At the top of a machine's upright slide stands a servo motor. It needs a housing that also shows a temperature controller to the operator. This part is the front and both sides; a separate sheet closes top and rear and is joined to it.

- Datum: top face of an 8 mm base plate, 109.6 mm wide, and its front edge.
- M3 threads in the base's side edges, 4 mm below its top, 20 and 90 mm behind the front.
- The motor is 60 mm square, its axis 38 mm behind the front, its top 104 mm up. Connectors reach 41 mm to the right of the axis; the encoder's is 80 to 98 mm up and must stay reachable.
- Controller: cut-out 71 x 33 mm, bezel 82 x 45 mm, body 60 mm deep.
- The closing sheet's top is 164 mm up and its rear face 110 mm behind the front.
- No load but a knock. 60 a year.

The controller's body is 60 mm deep and would hit the motor, so it goes above it. Its cut-out is centred 137 mm up. The body's lower edge is then about 120 mm up, 16 mm over the motor.

Front and sides are one U of 1.21 mm DC01, laser-cut and bent twice, 112.8 mm wide outside so that its sides pass over the base plate's edges with a little play. The front stands on the base. The sides reach 8 mm further down over its edges, where two M3 screws each side hold them.

That play is needed: a U of 112 mm would leave 112 - 2 x 1.21 = 109.6 mm inside, just the base's width. Powder of about 0.1 mm on each inner face would make that 0.2 mm too tight, and the closing sheet, welded on at the rear, keeps the sides from springing apart. At 112.8 mm the inside is 110.4 mm wide, and 0.6 mm is left after powder for the scatter of bending; the screws then draw the sides in against the base. The closing sheet has to match: its designer is asked to make it 112.8 mm wide too, 0.8 mm more than the 112 mm that would fit a U without play.

The right side has a window of 80 x 50 mm, from 20 to 100 mm up, in front of the encoder's connector. A notch at the upper rear corners makes room for the bend of the closing sheet. The two are welded and powder-coated together; steel suits both, and there is no load that asks for more thickness.

CAD program (OpenSCAD, mm):

```openscad
// Z hood.

$fn = 96;
eps = 0.01;

SHEET = 1.21;
FOLD = 2 * SHEET; // outside radius of a bend
CLEARANCE = 3.4; // M3
// 0.8 mm of play on the base, for powder and the scatter of bending
HOOD_W = 112.8;
HOOD_H = 164;
HOOD_Z = [-50, 60];
HOOD_BASE_T = 8;
HOOD_SCREWS = [-30, 40];
HOOD_WINDOW = [[-100, -20], [35, 85]]; // in its right side, beside the motor
WINDOW_R = 6;
DISPLAY_CUT = [71, 33];
DISPLAY_DOWN = 27;
EAR_Z = 10; // where the screwed ears of the sides begin

deep = HOOD_Z[1] - HOOD_Z[0] - SHEET;

// A filled channel with bottom corners of radius r about the centres of the bends.
module channel(r, top) {
    x = HOOD_W / 2 - FOLD;
    hull() {
        for (side = [-1, 1])
            translate([side * x, FOLD]) circle(r);
        translate([-x - r, FOLD]) square([2 * (x + r), top - FOLD]);
    }
}

module folded_sheet() {
    rotate([90, 0, 0])
        translate([0, 0, -HOOD_BASE_T])
            linear_extrude(HOOD_H - SHEET + HOOD_BASE_T)
                difference() {
                    channel(FOLD, deep);
                    channel(FOLD - SHEET, deep + 1);
                }
}

module window() {
    size = [for (span = HOOD_WINDOW) span[1] - span[0]];
    rotate([90, 0, 90])
        linear_extrude(HOOD_W)
            translate([HOOD_WINDOW[0][0], HOOD_WINDOW[1][0]])
                offset(r = WINDOW_R)
                    translate([WINDOW_R, WINDOW_R])
                        square([size[0] - 2 * WINDOW_R, size[1] - 2 * WINDOW_R]);
}

// Front and sides; y runs down from the top of the hood's base.
module z_hood() {
    difference() {
        folded_sheet();

        // only the ears of the sides reach past y = 0
        translate([-HOOD_W / 2 - 1, 0, -1])
            cube([HOOD_W + 2, HOOD_BASE_T + 1, EAR_Z + 1]);

        // notches in the far corners of the sides
        translate([-HOOD_W / 2 - 1, -HOOD_H, deep - SHEET])
            cube([HOOD_W + 2, FOLD, SHEET + 1]);

        // display
        translate([-DISPLAY_CUT[0] / 2, DISPLAY_DOWN - HOOD_H - DISPLAY_CUT[1] / 2, -eps])
            cube([DISPLAY_CUT[0], DISPLAY_CUT[1], SHEET + 2 * eps]);

        window();

        // screws, through both sides
        for (z = HOOD_SCREWS)
            translate([0, HOOD_BASE_T / 2, HOOD_Z[1] - z])
                rotate([0, 90, 0])
                    cylinder(d = CLEARANCE, h = HOOD_W + 2, center = true);
    }
}

z_hood();
```
